A small motorized positioner for laboratory air, 600 a year, needs a body for its drive and guides, with 33 N on one guide. With x from the cable end, y from the motor side and z from the load face: the carriage sweeps x=8–42 up to z=12, its 10 mm beam hole at x=25±2.5, y=46; raceways lie at x=10–40, z=7–11, backs at y=20 and y=60, M1.6 at x=15/25/35, y=21.8/58.2, the far one pushed inward at x=20/30; a sensor board at z=14.2 takes M1.6 at (10.5,27.5),(36,26.7). The far guide's ball cage (y=55.75) and its 3.8 mm end screw (y=53.55) go in from the cover end at z=9; the far screw of the carriage's drive nut, its head 3 mm across, is reached from the cable end at y=40.48, z=9. Bearings 10 mm across, 8 long, end at x=50.7, y=35.98, z=9, retainer M1.6 at y±7; gearmotor face x=46, y=9, z=10, pilot 6, M1.6 at z±5, sliding ±0.5; cover x=50.5, M2 at y/z 26/16.7, 49/4; cable housing x=0–8, y=0–33, M2 at 21/16.9, 30/16.9; mounting plane z=20, M4 at x=12.5/37.5, y=46, M2 at y=36/56.

The guides need two parallel seats, so body, end walls and motor plate are one piece of 6061-T6, milled from plate and anodised black. Both raceway seats are cut in one set-up.

- **Guide seats:** a centred payload presses the raceways onto ledges at z = 11. The far shoulder is cut at y = 60.1, which leaves 0.1 mm for the preload screws to work in. Their wall is only 1.9 mm thick.
- **Bearing bore:** 10 mm across and 7.8 mm deep for an 8 mm stack, so the outer rings stand 0.2 mm proud for the retainer. A 0.7 mm lip with an 8.5 mm opening stops them.
- **Motor plate:** a 1.5 mm web with slots gives the ±0.5 mm slide.
- **Beam slot:** 15.5 x 10 mm clears the moving hole.
- **Mounting:** two lands, 9 mm wide and 0.5 mm proud, carry the holes. The M4 thread is 4.5 mm long.
- **Bay corners:** 2 mm radii suit the cutter.

CAD program (build123d, mm):

```python
"""Base."""

from math import asin, cos, degrees, radians
from build123d import *

WIDTH = 62
HEIGHT = 20
RELIEF, BEVEL, BREAK = 0.5, 3, 0.3
BELLY, MID_Z = HEIGHT - RELIEF, HEIGHT / 2
SLOT_X, SLOT_Y, SLOT_L, APERTURE = 25, 46, 15.5, 10
LAND_W, MOUNT_DX, MOUNT_DY = 9, 25, 20
LANDS = [SLOT_X - MOUNT_DX / 2, SLOT_X + MOUNT_DX / 2]
MOUNT_M4 = [(x, SLOT_Y) for x in LANDS]
MOUNT_M2 = [(x, SLOT_Y + s * MOUNT_DY / 2) for x in LANDS for s in (-1, 1)]
MOUNT_SINK = 2.5
MOUNT_ROOM, MOUNT_GRIP = 6, 4.5  # ISO 4762 M3x8 pass the M4 threads from the bay, to bolt down or stack
END = LANDS[0] - LAND_W / 2
PLATE_X, COVER_X, SIDE_Y = 46, 50.5, 18
HOUSING_W, SEAM = 33, 0.4
NOTCH_Y = HOUSING_W + SEAM
CLEAR = {1.6: 1.8, 2: 2.2}
HEAD_ROOM = {1.6: 3.5, 2: 4.2}
PITCH = {1.6: 0.35, 2: 0.4, 3: 0.5, 4: 0.7}
MOUNT_TAP = 3.2
BOARD_TAP = 2.8
SMALL_TAP = 4
COVER_TAP = 5
TRAVEL, OVERRUN, CARRIAGE_L = 5, 1, 27  # the carriage can overrun its travel by 1 at each end
WALL_X = END + CARRIAGE_L + TRAVEL + 2 * OVERRUN
MID_X = (END + WALL_X) / 2
FLOOR_Z = 14.2
BAY_R = 2
PAIR_W = 8.5
RACE_W = 3.9
RACE_H = 4
RACE_HOLE = 1.8
FIXED_PITCH = 10
STOPPER_AT = 2.2
PORT_D = 6.5
AXIS_Z, SHOULDER_Y, PRELOAD_GAP = 9, [20, 60], 0.1
SEAT_Z, LEDGE_Z = AXIS_Z - RACE_H / 2, AXIS_Z + RACE_H / 2


def inside(by):
    return [SHOULDER_Y[0] + by, SHOULDER_Y[1] - by]


LEDGE_Y = inside(RACE_W)
BALL_Y = inside(PAIR_W / 2)
FIXED_HOLES = [(MID_X + k * FIXED_PITCH, y) for y in inside(RACE_HOLE) for k in (-1, 0, 1)]
PRELOAD_HOLES = [(MID_X + s * FIXED_PITCH / 2, AXIS_Z) for s in (-1, 1)]
PORT = (BALL_Y[1] - STOPPER_AT, AXIS_Z)
BAY = [(SHOULDER_Y[0], SHOULDER_Y[1] + PRELOAD_GAP, LEDGE_Z), (*LEDGE_Y, FLOOR_Z)]
MOTOR = (9, MID_Z)
MOTOR_PCD = 10
MOTOR_WEB, MOTOR_RECESS, PILOT_SLOT, MOTOR_SLIDE = 1.5, 14, 6.1, 1  # the motor slides in slots to tension the belt
MOTOR_HOLES = [(MOTOR[0], MID_Z + s * MOTOR_PCD / 2) for s in (-1, 1)]
BELT_PITCH = 2
BELT_TEETH = 37
TEETH = 10
CENTRES = (BELT_TEETH - TEETH) * BELT_PITCH / 2
SLANT = degrees(asin((AXIS_Z - MID_Z) / CENTRES))
AXIS_Y = MOTOR[0] + CENTRES * cos(radians(SLANT))
AXIS = (AXIS_Y, AXIS_Z)
BEARING_D, BEARING_W, RING_BORE, NIP = 10, 4, 8.5, 0.2  # the outer rings stand proud of the wall, so the retainer bears on them alone
STACK, RETAINER_X = 2 * BEARING_W, COVER_X + NIP
BEARING_X = RETAINER_X - STACK
RETAINER_PITCH = 14
RETAINER_HOLES = [(AXIS_Y + s * RETAINER_PITCH / 2, AXIS_Z) for s in (-1, 1)]
NUT_PITCH = 9
NUT_HOLES = [(AXIS_Y + s * NUT_PITCH / 2, AXIS_Z) for s in (-1, 1)]
COVER_HOLES = [(26, 16.7), (49, 4)]
HOUSING_HOLES = [(21, 16.9), (30, 16.9)]
SENSOR_HOLES = [(10.5, 27.5), (36, 26.7)]
SECTION = [(0, RELIEF + BEVEL), (BEVEL, RELIEF), (WIDTH - BEVEL, RELIEF), (WIDTH, RELIEF + BEVEL),
           (WIDTH, BELLY - BEVEL), (WIDTH - BEVEL, BELLY), (BEVEL, BELLY), (0, BELLY - BEVEL)]
LEFT = Rot(Y=-90)
FLIP = Rot(X=180)
CUT = Mode.SUBTRACT


def window(low, high, radius=0):
    """A rectangle between two corners."""
    with BuildSketch() as sketch:
        with Locations(low):
            Rectangle(high[0] - low[0], high[1] - low[1], align=Align.MIN)
        if radius:
            fillet(sketch.vertices(), radius)
    return sketch.sketch


def tapped(d, depth):
    """A blind thread; its core hole runs two pitches deeper."""
    CounterBoreHole((d - PITCH[d]) / 2, d / 2, depth, depth + 2 * PITCH[d])


with BuildPart() as base:
    with BuildSketch(Plane.YZ):
        Polygon(*SECTION, align=None)
    extrude(amount=COVER_X)
    chamfer(base.faces().sort_by(Axis.X)[0].edges(), BREAK)
    with BuildSketch(*[Plane.YZ.offset(x) for x in LANDS]):
        Polygon((SIDE_Y, BELLY), (WIDTH - BEVEL, BELLY), (WIDTH - BEVEL - RELIEF, HEIGHT), (SIDE_Y, HEIGHT), align=None)
    extrude(amount=LAND_W / 2, both=True)
    with BuildSketch():  # motor bay and the cable housing's notch
        Rectangle(PLATE_X, SIDE_Y, align=Align.MIN)
        Rectangle(END, NOTCH_Y, align=Align.MIN)
    extrude(amount=HEIGHT, mode=CUT)
    with Locations((END, 0)):  # carriage bay
        Box(WALL_X - END, WIDTH, SEAT_Z, align=Align.MIN, mode=CUT)
    for near, far, z in BAY:
        with BuildSketch():
            add(window((END, near), (WALL_X, far), BAY_R))
            if near < NOTCH_Y:
                add(window((0, near), (MID_X, NOTCH_Y)))
        extrude(amount=z, mode=CUT)
    with BuildSketch():
        with Locations((SLOT_X, SLOT_Y)):
            SlotOverall(SLOT_L, APERTURE)
    extrude(amount=HEIGHT, mode=CUT)
    with Locations(*[Pos(x, y, FLOOR_Z) * FLIP for x, y in MOUNT_M4]):  # ISO metric M4 on the 25 mm grid: screws enter 7.5 at most
        CounterBoreHole(2, MOUNT_ROOM / 2, HEIGHT - MOUNT_GRIP - FLOOR_Z)
    with Locations(Plane.XY.offset(HEIGHT)), Locations(*MOUNT_M2):  # ISO metric M2
        CounterSinkHole(1, MOUNT_SINK / 2, MOUNT_TAP, 90)
        tapped(2, MOUNT_TAP)
    for holes, z, depth in ((FIXED_HOLES, LEDGE_Z, SMALL_TAP), (SENSOR_HOLES, FLOOR_Z, BOARD_TAP)):
        with Locations(*[Pos(x, y, z) * FLIP for x, y in holes]):
            tapped(1.6, depth)
    with BuildSketch(Plane.YZ.offset(PLATE_X)):
        for places, width in (([MOTOR], PILOT_SLOT), (MOTOR_HOLES, CLEAR[1.6])):
            with Locations(*places):
                SlotCenterToCenter(MOTOR_SLIDE, width)
    extrude(amount=MOTOR_WEB, mode=CUT)
    with Locations(Plane.YZ.offset(COVER_X)):
        with Locations(AXIS):
            CounterBoreHole(RING_BORE / 2, BEARING_D / 2, COVER_X - BEARING_X, COVER_X - WALL_X)
        with Locations(MOTOR):
            Hole(MOTOR_RECESS / 2, COVER_X - PLATE_X - MOTOR_WEB)
        with Locations(PORT):  # the far cage and its end screw go in here
            Hole(PORT_D / 2, COVER_X - WALL_X + BAY_R)
        with Locations(*RETAINER_HOLES):
            tapped(1.6, SMALL_TAP)
        with Locations(*COVER_HOLES):
            tapped(2, COVER_TAP)
    with Locations(*[Pos(END, y, z) * LEFT for y, z in HOUSING_HOLES]):
        tapped(2, COVER_TAP)
    with Locations(Plane.YZ), Locations(NUT_HOLES[1]):  # the way to the far nut screw
        Hole(HEAD_ROOM[1.6] / 2, END)
    with Locations(Plane.XZ.offset(-WIDTH)), Locations(*PRELOAD_HOLES):
        Hole(1, WIDTH - SHOULDER_Y[1])

result = base.part
```
